The shoulder motor of a welding robot lies in a round iron barrel. A flat aluminium disc, 4 mm thick and 284 mm across, closes the barrel's end, and hose water must stay out. What goes between them is yours.

All sizes are about the barrel's axis. The mouth is 244 mm across as cast, and the milled face round it reaches out to 285 mm. Six M5 screws stand evenly on a 264 mm circle. When they are tight, 1.2 mm should remain between disc and face. The motor warms the barrel, and there may be traces of grease. Nothing may hang out past the disc. 150 robots a year, one each.

Water must not pass the rim or the screws, so the seal is one closed ring with the screws inside it. It is laser-cut from 1.5 mm NBR, which bears the warmth and grease, and is squeezed by a fifth to 1.2 mm.

Its outside is 284 mm, flush with the disc. Its inside is 248 mm, 2 mm back from the cast mouth, whose edge is not machined and may vary. The ring is therefore 18 mm wide and lies wholly on milled metal.

Twelve 5.5 mm holes, evenly on the 264 mm circle, leave 5.2 mm of rubber inside and 7.2 mm outside. The brief's six screws alone are 132 mm apart, too far for a 4 mm disc. Squeezed by a fifth, the rubber pushes back with about 1 MPa, or 18 N on each millimetre of the rim. Under that, a strip of the disc 40 mm wide, held fast at the screws, would bow by 0.95 mm, and the whole squeeze is only 0.3 mm. With six screws the ring is therefore hardly pressed midway, and water can pass there.

So the ring has six more holes, midway between the first. With a screw in each, the screws are 68 mm apart, and the bow falls to 0.07 mm, which leaves 0.23 mm of the squeeze. The ring needs its neighbours for this: the disc's designer is asked for six more 5.5 mm holes, and the barrel's for six more M5 threads as deep as the first, all on the same circle and midway between the first. Each robot then takes twelve of these screws. The squeeze midway between them is still the point to check in the water test.

CAD program (build123d, mm):

```python
"""Barrel gasket."""

import math
from collections import namedtuple
from build123d import *

STOCK = 3
PITCH = {3: 0.5, 4: 0.7, 5: 0.8, 6: 1, 8: 1.25, 10: 1.5, 12: 1.75, 16: 2, 20: 2.5}
CORE = {3: 2.5, 4: 3.3, 5: 4.2, 6: 5, 8: 6.8, 10: 8.5, 12: 10.2, 16: 14, 20: 17.5}
CLEAR = {3: 3.4, 4: 4.5, 5: 5.5, 6: 6.6, 8: 9, 10: 11, 12: 13.5, 20: 22}
SINK = 2.24  # ISO 10642 head across, in diameters
GASKET_T = 1.5
GLAND_PITCH = 1.5
COVER_T = 4
BARREL_R = 146
BARREL_MOUTH = 254
BARREL_CIRCLE = 264
BARREL_SCREWS = 12  # with six, the cover would bow off the gasket midway
HEAD_FACE_R = 102
HEAD_MOUTH = 170
HEAD_CIRCLE = 187
SERVICE_D = 150
SERVICE_CIRCLE = 128
SERVICE_HOLE = 104
CENTRE = [(0, 0)]
Flat = namedtuple("Flat", "z d at island", defaults=[(0, 0), 0])  # faced round, or a ring round an island
Bore = namedtuple("Bore", "top z d lead at", defaults=[1, (0, 0)])  # with its lead-in chamfer
Pocket = namedtuple("Pocket", "top z corners")
Holes = namedtuple("Holes", "kind d at top depth head", defaults=[None])  # tap, tap through, drill, spot, ream, ream blind or sink; head: a counterbore's (across, floor)
Side = namedtuple("Side", "plane cuts")  # what is machined from one direction


def polar(r, angle, at=(0, 0)):
    return at[0] + r * math.cos(math.radians(angle)), at[1] + r * math.sin(math.radians(angle))


def ring(d, count, first=0, at=(0, 0)):
    return [polar(d / 2, first + 360 * k / count, at) for k in range(count)]


def facing(origin, normal, x):
    return Plane(origin=origin, x_dir=x, z_dir=normal)


def moved(plane, x=0, y=0, z=0):
    return facing(plane.from_local_coords((x, y, z)), plane.z_dir, plane.x_dir)


def outline(points, plane=Plane.XY):
    """The face inside a polygon; a third number rounds that corner."""
    spots, runs = [Vector(p[0], p[1]) for p in points], []
    for k, p in enumerate(spots):
        r = points[k][2] if len(points[k]) > 2 else 0
        a, b = (spots[k - 1] - p).normalized(), (spots[(k + 1) % len(spots)] - p).normalized()
        half = math.radians(a.get_angle(b)) / 2
        runs.append((p + a * r / math.tan(half), p + (a + b).normalized() * r * (1 / math.sin(half) - 1), p + b * r / math.tan(half)) if r else (p,))
    edges = []
    for run, after in zip(runs, runs[1:] + runs[:1]):
        edges += [Edge.make_three_point_arc(*run)] if len(run) > 1 else []
        edges += [Edge.make_line(run[-1], after[0])] if (after[0] - run[-1]).length > 1e-6 else []
    face = Face(Wire(edges))
    return plane * (face if face.normal_at().Z > 0 else -face)


def spun(points, plane=Plane.XY):
    return Solid.revolve(outline(points, facing(plane.origin, -plane.y_dir, plane.x_dir)), 360, Axis(plane.origin, plane.z_dir))


def turn(points, plane=Plane.XY, mode=Mode.ADD):
    """Revolves (radius, height) points about the plane's normal."""
    revolve(outline(points, facing(plane.origin, -plane.y_dir, plane.x_dir)), Axis(plane.origin, plane.z_dir), mode=mode)


def prism(points, low, high, plane=Plane.XY, mode=Mode.ADD, taper=0):
    """Extrudes an outline from one height to another; taper narrows it on the way."""
    face = outline(points, plane.offset(low))
    extrude(face if high > low else -face, abs(high - low), taper=taper, mode=mode)


def rods(d, spots, low, high, plane=Plane.XY, mode=Mode.ADD, taper=0):
    """Round bosses or plain holes."""
    shape = spun([(0, low), (d / 2, low), (d / 2 - abs(high - low) * math.tan(math.radians(taper)), high), (0, high)])
    add([shape.moved(moved(plane, *p).location) for p in spots], mode=mode)


def sleeve(outer, inner, low, high, edge=0):
    """The section of a bush, with both outer edges broken."""
    r = outer / 2
    return [(inner / 2, low), *([(r - edge, low), (r, low + edge), (r, high - edge), (r - edge, high)] if edge else [(r, low), (r, high)]), (inner / 2, high)]


def core_of(d):
    return CORE.get(d, d - GLAND_PITCH)


def drilled_depth(holes):
    """A blind thread is drilled three pitches deeper."""
    return holes.depth + (3 * PITCH[holes.d] if holes.kind == "tap" else 0)


def hole_section(h):
    r, low = h.d / 2, h.top - h.depth
    if h.kind == "tap":
        floor = h.top - drilled_depth(h)
        points = [(0, floor - 0.18 * core_of(h.d)), (core_of(h.d) / 2, floor), (core_of(h.d) / 2, low), (r, low)]
    elif h.kind == "ream blind":
        points = [(0, low - 0.6 * (r - 0.15)), (r - 0.15, low), (r, low)]
    elif h.kind == "sink":
        points = [(0, low), (CLEAR[h.d] / 2, low), (CLEAR[h.d] / 2, h.top - (SINK * h.d - CLEAR[h.d]) / 2)]
        r = SINK * h.d / 2
    else:
        points = [(0, low), (r, low)]
    if h.head:
        points, r = points + [(r, h.head[1]), (h.head[0] / 2, h.head[1])], h.head[0] / 2
    return points + [(r, h.top), (0, h.top)]


def machine(*sides):
    """Cuts the faces, bores, pockets and holes of each side."""
    for plane, cuts in sides:
        for c in cuts:
            if isinstance(c, Flat):
                turn(sleeve(c.d, c.island, c.z, c.z + 4 * STOCK), moved(plane, *c.at), Mode.SUBTRACT)
            elif isinstance(c, Bore):
                r = c.d / 2
                mouth = [(r, c.top - c.lead), (r + c.lead, c.top)] if c.lead else [(r, c.top)]
                turn([(0, c.z), (r, c.z), *mouth, (0, c.top)], moved(plane, *c.at), Mode.SUBTRACT)
            elif isinstance(c, Pocket):
                prism(c.corners, c.z, c.top, plane, Mode.SUBTRACT)
            else:
                add([spun(hole_section(c)).moved(moved(plane, *p).location) for p in c.at], mode=Mode.SUBTRACT)


Plate = namedtuple("Plate", "rim thick holes sides windows", defaults=[(), (), ()])


def plate_blank(plate):
    with BuildPart() as piece:
        prism(plate.rim, 0, plate.thick) if isinstance(plate.rim, list) else rods(plate.rim, CENTRE, 0, plate.thick)
        for d, spots in plate.holes:
            rods(d, spots, 0, plate.thick, mode=Mode.SUBTRACT)
        for window in plate.windows:
            prism(window, 0, plate.thick, mode=Mode.SUBTRACT)
    return piece.part


def from_top(thick, *holes):
    """Holes (kind, size, places) through a plate."""
    return Side(Plane.XY.offset(thick), [Holes(kind, d, spots, 0, thick) for kind, d, spots in holes])


BARREL_COVER = Plate(2 * BARREL_R - 8, COVER_T, [(CLEAR[5], ring(BARREL_CIRCLE, BARREL_SCREWS))])
HUB_COVER = Plate(2 * HEAD_FACE_R, COVER_T, [], [from_top(COVER_T, ("sink", 5, ring(HEAD_CIRCLE, 6)))])
SERVICE_COVER = Plate(SERVICE_D, COVER_T, [(CLEAR[5], ring(SERVICE_CIRCLE, 6))])
BARREL_GASKET, HUB_GASKET, SERVICE_GASKET = (Plate(cover.rim, GASKET_T, [(mouth, CENTRE), (CLEAR[5], ring(circle, count))]) for cover, mouth, circle, count in (
    (BARREL_COVER, BARREL_MOUTH - 6, BARREL_CIRCLE, BARREL_SCREWS), (HUB_COVER, HEAD_MOUTH + 2, HEAD_CIRCLE, 6), (SERVICE_COVER, SERVICE_HOLE + 6, SERVICE_CIRCLE, 6)))
plate = BARREL_GASKET

with BuildPart() as piece:
    add(plate_blank(plate))
    machine(*plate.sides)

result = piece.part
```
